- Closes the service window in an iron machine stand. A coolant or water tank comes out through it for cleaning.
- Datum: the window's centre, on the floor of its recess.
- The recess is 464 mm wide, 218 mm high and 14 mm deep. Nothing may stand out of it, screw heads included.
- The opening behind is about 408 x 210 mm, centred.
- Four M5 threads in the recess floor, at 219 mm to each side and 69 mm above and below the centre.
- Cast surfaces: allow for 0.5 mm of error in the threads' places.
- Load: knocks from shoes. Splashes of coolant.
- 400 a year.

The cover must close the window and keep its screws inside a 14 mm recess. A flat sheet on the recess floor would do that but leave a deep pocket in the stand's face. So I fold a shallow hat from 1.52 mm DC01. Two side flanges lie on the floor and take the screws, and the middle stands 12 mm higher, its face 0.5 mm below the stand's.

An M5 button head is under 3 mm high, so it stays well down beside the raised middle. At 458 x 212 mm the cover has 3 mm of air all round, which suits a cast edge. The screw holes are 6.5 mm, for threads that are slightly out of place.

All four bends are parallel, so a press brake makes them without special tools. The hat's upper and lower ends stay open. Powder coat keeps off rust.

The part in CadQuery (millimetres):

```python
"""Access cover, drawn where it sits in the stand: y is up from the stand's foot, z looks outward from its face.
The window's centre, on the floor of its recess, is at (0, 276, -14)."""

import cadquery as cq

SHEET = 1.52
WIDE = {4: 5.2, 5: 6.5, 6: 7.6}  # where a screw pattern crosses bends or welds
STAND_FACE = 14
WINDOW_HALF, WINDOW_Y = 232, (167, 385)

EDGE = WINDOW_HALF - 3
BOTTOM, TOP = WINDOW_Y[0] + 3, WINDOW_Y[1] - 3


def mirrored(half):
    """A whole outline or fold line from one half."""
    return half + [(-u, v) for u, v in reversed(half)]


def at(*places):
    """Picks the edges whose centres lie at these (x, z), on either side of the middle."""
    return lambda e: any(
        abs(abs(e.Center().x) - x) < 0.01 and abs(e.Center().z - z) < 0.01 for x, z in places
    )


back = [(-EDGE, -STAND_FACE), (-206, -STAND_FACE), (-206, -2)]
front = [(-EDGE, SHEET - STAND_FACE), (-206 - SHEET, SHEET - STAND_FACE), (-206 - SHEET, SHEET - 2)]

# Sheet with inside radii of one thickness
cover = (
    cq.Workplane("XZ", origin=(0, BOTTOM, 0))
    .polyline(mirrored(back) + mirrored(front)[::-1])
    .close()
    .extrude(BOTTOM - TOP)
    .edges("|Y")
    .filter(at((206, -STAND_FACE), (206 + SHEET, SHEET - 2)))
    .fillet(2 * SHEET)
    .edges("|Y")
    .filter(at((206 + SHEET, SHEET - STAND_FACE), (206, -2)))
    .fillet(SHEET)
)

access_screws = (
    cq.Workplane("XY", origin=(0, 276, -STAND_FACE))
    .rarray(2 * 219, 2 * 69, 2, 2)
    .circle(WIDE[5] / 2)
    .extrude(SHEET)
)

result = cover.cut(access_screws)
```
